Please design the seat between a drone's round carbon arm, 50 mm across, and the motor controller on its side. The arm may not be drilled for it.

Distances along the arm are from the rotor's axis. The controller is 174 × 88 mm, from 112 to 286 mm, and weighs about 0.6 kg. Its open rim stands 48 mm from the arm's axis and has M4 threads at 154 × 76 mm. A gasket, 1.2 mm thick when squeezed, lies under it, and this part closes the box. The gasket spans the controller's whole 174 × 88 mm, and grips the controller's cable socket in an undersize window, so that no water gets in there.

A cable plug comes out of the arm at 261 mm, through a grommet 40 × 25 mm, and goes straight into the controller. From the arm's far side a half-round strap pulls this part on with four 4.2 mm tapping screws, at 148 and 214 mm, 34 mm to each side.

Shaking reaches 10 g, with the controller's centre 65 mm from the arm's axis. Hosed daily. 8,000 a year.

This part turns a round tube into a flat, stiff lid. I mould it in PA6-GF30, which is stiff, takes tapping screws and does not corrode against carbon.

A 3 mm plate lies under the gasket. Nine cross ribs, 22 mm apart, reach down from it, cut to the tube's 50 mm curve, and two long ones tie them together. They carry the load without a thick block that would sink and warp.

At 10 g the controller pulls with 59 N at 65 mm, or 3.8 N m about the arm. On a 25 mm radius that is 153 N of friction. The strap presses on both sides of the tube, so at a friction of 0.2 each of the four screws must pull about 100 N. They bite in cored 3.5 mm holes in their own bosses.

A 42 × 27 mm opening clears the plug's grommet by 1 mm all round. Four 4.5 mm holes pass the controller's screws. At the end away from the rotor an upright wall shields the controller's end face.

The model, in CadQuery:

```python
"""Controller cradle. The origin is where the rotor's axis meets the arm's. The brief's distances along the arm are negative x here, and y points to the controller."""

from itertools import product as grid
import cadquery as cq

DRAFT = 1.0
TUBE_D = 50
ESC_X = (-286, -112)
ESC_HALF = 44
ESC_Y = (48, 73, 76, 88)
ESC_SCREWS = list(grid((-280, -126), (-38, 38)))
GASKET_GAP = 1.2
CRADLE_RIBS, CRADLE_PITCH = 9, 22
ESC_PORT = -261
PORT_SLOT = (36, 21)
CRADLE_TOP = ESC_Y[0] - GASKET_GAP
CRADLE_FLOOR = CRADLE_TOP - 3
STRAP_SCREWS = list(grid((-214, -148), (-34, 34)))


def oblong(size, r):
    return cq.Sketch().rect(size[0], size[1]).vertices().fillet(r)


def port_outline(size, margin=0):
    """A rounded oblong about the controller's port."""
    sketch = oblong([s + 2 * margin for s in size], size[1] / 2 - 3 + margin)
    return sketch.moved(cq.Location((ESC_PORT, 0, 0)))


def toward_arm(y):
    """A workplane at y whose normal is -y."""
    return cq.Workplane("XZ", origin=(0, y, 0))


def toward_controller(y):
    """A workplane at y whose normal is +y. Its local y is -z."""
    return cq.Workplane(cq.Plane((0, y, 0), (1, 0, 0), (0, 1, 0)))


def make_controller_cradle():
    floor, first = CRADLE_FLOOR, ESC_X[0] - 5

    # ribs across and along the arm
    cradle = (
        toward_arm(floor)
        .pushPoints([(first + k * CRADLE_PITCH, 0) for k in range(CRADLE_RIBS)])
        .rect(2.8, 2 * ESC_HALF)
        .extrude(floor - 0.5, taper=0.6)
    )
    rib_end = ESC_X[1] - 2
    long_ribs = (
        toward_arm(floor)
        .pushPoints([((first + rib_end) / 2, z) for z in (-28.5, 28.5)])
        .rect(rib_end - first, 2.6)
        .extrude(floor - 12, taper=0.6)
    )
    cradle = cradle.union(long_ribs)

    # room for the tube, and the ribs' sloping ends
    section = cq.Workplane("YZ", origin=(first - 5, 0, 0))
    length = ESC_X[1] - (first - 5)
    tube = section.circle(TUBE_D / 2).extrude(length)
    flank = (
        cq.Workplane("YZ", origin=(first - 5, 0, 0))
        .polyline([(0, 29), (0, 50), (floor - 8, 50), (floor - 8, ESC_HALF - 0.2)])
        .close()
        .extrude(length)
    )
    cradle = cradle.cut(flank).cut(flank.mirror("XY")).cut(tube)

    # strap screw bosses
    z0, z1 = 28, 34 + 4.7
    strap_boss = cq.Sketch().rect(2 * 4.7, z1 - z0).vertices(">Y").fillet(4.5)
    strap_bosses = (
        toward_arm(floor)
        .pushPoints([(x, (z0 + z1) / 2) for x in (-214, -148)])
        .placeSketch(strap_boss)
        .extrude(floor - 0.5, taper=0.6)
    )
    cradle = cradle.union(strap_bosses).union(strap_bosses.mirror("XY"))

    # plate under the controller
    x0, x1 = first - 4, ESC_X[1] + 1
    plate = (
        toward_controller(floor)
        .center((x0 + x1) / 2, 0)
        .placeSketch(oblong((x1 - x0, 2 * ESC_HALF + 1), 3))
        .extrude(CRADLE_TOP - floor, taper=DRAFT)
    )
    x0, x1 = first + 0.5, ESC_X[0] - 0.8
    shield = (
        toward_controller(CRADLE_TOP)
        .center((x0 + x1) / 2, 0)
        .rect(x1 - x0, 2 * (ESC_HALF - 1))
        .extrude(ESC_Y[2] - CRADLE_TOP, taper=DRAFT)
    )  # shields the housing's inner end
    cradle = cradle.union(plate).union(shield)

    # controller screws, port and strap screws
    esc_holes = toward_controller(floor).pushPoints(ESC_SCREWS).circle(4.5 / 2).extrude(CRADLE_TOP - floor)
    port = toward_controller(14).placeSketch(port_outline(PORT_SLOT, 3)).extrude(CRADLE_TOP + 1 - 14, taper=0.6)
    pilots = toward_controller(0.5).pushPoints(STRAP_SCREWS).circle(3.5 / 2).extrude(16 - 0.5, taper=0.6)
    wells = toward_arm(CRADLE_TOP).pushPoints(STRAP_SCREWS).circle(5.4 / 2).extrude(CRADLE_TOP - 19, taper=DRAFT)
    return cradle.cut(esc_holes).cut(port).cut(pilots).cut(wells)


result = make_controller_cradle()
```
